This is the left wall of a tracked rover's hull; it ties drive, suspension and deck together. Coordinates are (x, z), z from the ground, nose at -x. The inner face is 78 mm from the centreline.

- Deck brackets: M5 at x = -25, 20, 65; z = 79 and 60.5.
- Gearmotor: its face sits 86 mm from the centreline. Boss 12 mm at (-99, 52); six M3 on a 31 mm circle about (-92, 52); body 36.8 mm.
- Four arm pivots: M4 at x = -27, 18, 63, 108; z = 37.4. Each arm has a 6 mm sleeve 11 mm above its pivot, to be stopped at 12.5° either side of upright.
- Spring anchors: M3 at x = -57, -12, 33, 78; z = 78; 106 N each.
- Idler: M4 at (120.3, 54), adjustable 5 mm rearward; 42 N, 38 mm outboard.
- Belly panel: M3 at (-51, 47) and (41, 47).

Keep above z = 30 and below the deck at 92; ahead of x = -92 the deck slopes down at 30°, and its underside is at 79 by x = -114. Our brake can't form a small square step. 1,500 a year.

The motor's face lies 8 mm further out than the rest of the wall, so the plate needs a step. It fits between the gearbox, which ends at x = -73.6, and the first spring anchor at -57. I centre it at -67 and slope it at 60°, which the brake can form.

The rest is flat, so I laser-cut 2 mm 5052 and anodise it after bending. The idler's 42 N at 38 mm bends the tail: about 1,600 N mm on some 41 mm of sheet beside the slot, or 58 MPa, well under yield.

Each arm's sleeve runs in a curved slot 7 mm wide, whose ends are the suspension stops. That saves separate stop pieces. The idler's hole is a slot with 5.5 mm of travel. The plate spans z = 31 to 85, with its corners cut back and rounded to 9 mm.

CAD program (OpenSCAD, mm):

```openscad
// Left side plate.

$fn = 96;
eps = 0.01;

SHEET = 2;
BEND_R = 2;
SIDES = [-1, 1];
SPACING = 45;  // of brackets, arms and spring anchors
M3_HOLE = 3.4;
M4_HOLE = 4.2;
M5_HOLE = 5.5;
FINE_M3_HOLE = 3.2;
KNUCKLE_R = 1.8;
RIB_H = 3.5;
WHEEL_D = 38;
IDLER_TRAVEL = 5.5;  // of its slot, which takes up a whole link of slack
WHEEL_Z = RIB_H + KNUCKLE_R + WHEEL_D / 2;
IDLER = [120.3, 54];  // leaves the track's top run a slight sag
SPROCKET = [-99, 52];
PLATE_Y = 78;
JOGGLE = 8;
JOGGLE_X = -67;
JOGGLE_ANGLE = 60;  // a square joggle would strike the brake's die
PLATE_OUT_Y = PLATE_Y + SHEET;
MOTOR_Y = PLATE_Y + JOGGLE;
PLATE_BOTTOM = 31;
PLATE_TOP = 85;
PLATE_NOSE = -114;
PLATE_TAIL = 135;
NOSE_CUT = 15;
TAIL_CUT = 19;
PLATE_CORNER_R = 9;
ARM_L = 31;
ARM_DROOP = 25;
ARM_SWING = 25;
CRANK_L = 11;
ARM_REACH = [-ARM_L * cos(ARM_DROOP), -ARM_L * sin(ARM_DROOP)];
PIVOTS = [for (k = [0 : 3]) [-27 + SPACING * k, WHEEL_Z - ARM_REACH[1]]];
ANCHORS = [for (k = [0 : 3]) [-57 + SPACING * k, 78]];
SLEEVE_D = 6;
STOP_SLOT_W = 7;
DECK_Z = 94;
BRACKET_X = [for (k = [0 : 2]) -25 + SPACING * k];
BRACKET_HOLES = [13, 31.5];
UNDER_DECK = DECK_Z - SHEET;
BELLY_X = -5;
BELLY_L = 112;
TAB_W = 20;
TAB_HOLE_Z = 16;
TAB_X = (BELLY_L - TAB_W) / 2;
TABS = [for (end = SIDES) [BELLY_X + end * TAB_X, PLATE_BOTTOM + TAB_HOLE_Z]];
GEARBOX_PCD = 31;
SHAFT_OFFSET = 7;
BOSS_D = 12;

function polar(r, angle) = r * [cos(angle), sin(angle)];

// Points along an arc, without its last one.
function arc(centre, r, start, turn) =
    let (steps = ceil($fn * abs(turn) / 360))
    [for (i = [0 : steps - 1]) centre + polar(r, start + turn * i / steps)];

// Points that round the corner b between a and c.
function fillet(a, b, c, r) =
    let (
        u = (a - b) / norm(a - b),
        v = (c - b) / norm(c - b),
        half = acos(u * v) / 2,
        setback = r / tan(half),
        centre = b + (u + v) / norm(u + v) * r / sin(half),
        from = b + u * setback - centre,
        turn = sign(cross(b - a, c - b)) * (180 - 2 * half)
    )
    concat(arc(centre, r, atan2(from[1], from[0]), turn), [b + v * setback]);

// A face through corners [x, y] or [x, y, radius].
module rounded_polygon(corners) {
    n = len(corners);
    xy = [for (c = corners) [c[0], c[1]]];
    polygon([
        for (i = [0 : n - 1])
            each len(corners[i]) > 2
                ? fillet(xy[(i + n - 1) % n], xy[i], xy[(i + 1) % n], corners[i][2])
                : [xy[i]]
    ]);
}

// A slot of width w along an arc of radius r, half degrees to each side of +y.
module slot_arc(r, half, w) {
    start = 90 - half;
    end = 90 + half;
    polygon(concat(
        arc([0, 0], r + w / 2, start, 2 * half),
        arc(polar(r, end), w / 2, end, 180),
        arc([0, 0], r - w / 2, end, -2 * half),
        arc(polar(r, start), w / 2, start + 180, 180)
    ));
}

// The side plate as seen from the side, with all its holes.
module side_outline() {
    r = PLATE_CORNER_R;
    motor = [SPROCKET[0] + SHAFT_OFFSET, SPROCKET[1]];
    half = ARM_SWING / 2 - (STOP_SLOT_W - SLEEVE_D) / 2 / CRANK_L * 180 / PI;  // the slot's ends stop the sleeve on the arm's spring pin

    difference() {
        rounded_polygon([
            [PLATE_NOSE + NOSE_CUT, PLATE_BOTTOM, r],
            [PLATE_TAIL - TAIL_CUT, PLATE_BOTTOM, r],
            [PLATE_TAIL, PLATE_BOTTOM + TAIL_CUT, r],
            [PLATE_TAIL, PLATE_TOP - TAIL_CUT, r],
            [PLATE_TAIL - TAIL_CUT, PLATE_TOP, r],
            [PLATE_NOSE + NOSE_CUT, PLATE_TOP, r],
            [PLATE_NOSE, PLATE_TOP - NOSE_CUT, r],
            [PLATE_NOSE, PLATE_BOTTOM + NOSE_CUT, r]
        ]);
        translate(SPROCKET)
            circle(BOSS_D / 2 + 0.15);
        for (k = [0 : 5])
            translate(motor + polar(GEARBOX_PCD / 2, 30 + 60 * k))
                circle(d = FINE_M3_HOLE);
        for (x = BRACKET_X, hole = BRACKET_HOLES)
            translate([x, UNDER_DECK - hole])
                circle(d = M5_HOLE);
        for (p = concat(ANCHORS, TABS))
            translate(p)
                circle(d = M3_HOLE);
        hull()
            for (x = [0, IDLER_TRAVEL])
                translate(IDLER + [x, 0])
                    circle(d = M4_HOLE);
        for (p = PIVOTS)
            translate(p) {
                circle(d = M4_HOLE);
                slot_arc(CRANK_L, half, STOP_SLOT_W);
            }
    }
}

// The bent sheet of the plate at +y, as seen from above; its nose is joggled out to carry the motor.
module bent_sheet() {
    run = JOGGLE / 2 / tan(JOGGLE_ANGLE);
    fore = JOGGLE_X - run;
    aft = JOGGLE_X + run;
    mitre = SHEET / 2 * tan(JOGGLE_ANGLE / 2);
    inner = BEND_R;
    outer = BEND_R + SHEET;

    rounded_polygon([
        [PLATE_NOSE - eps, MOTOR_Y],
        [fore - mitre, MOTOR_Y, inner],
        [aft - mitre, PLATE_Y, outer],
        [PLATE_TAIL + eps, PLATE_Y],
        [PLATE_TAIL + eps, PLATE_OUT_Y],
        [aft + mitre, PLATE_OUT_Y, inner],
        [fore + mitre, MOTOR_Y + SHEET, outer],
        [PLATE_NOSE - eps, MOTOR_Y + SHEET]
    ]);
}

// The plate at -y, as it stands in the chassis.
module left_side_plate() {
    intersection() {
        translate([0, 0, PLATE_BOTTOM - eps])
            linear_extrude(PLATE_TOP - PLATE_BOTTOM + 2 * eps)
                mirror([0, 1])
                    bent_sheet();
        rotate([90, 0, 0])
            linear_extrude(2 * PLATE_Y)
                side_outline();
    }
}

left_side_plate();
```
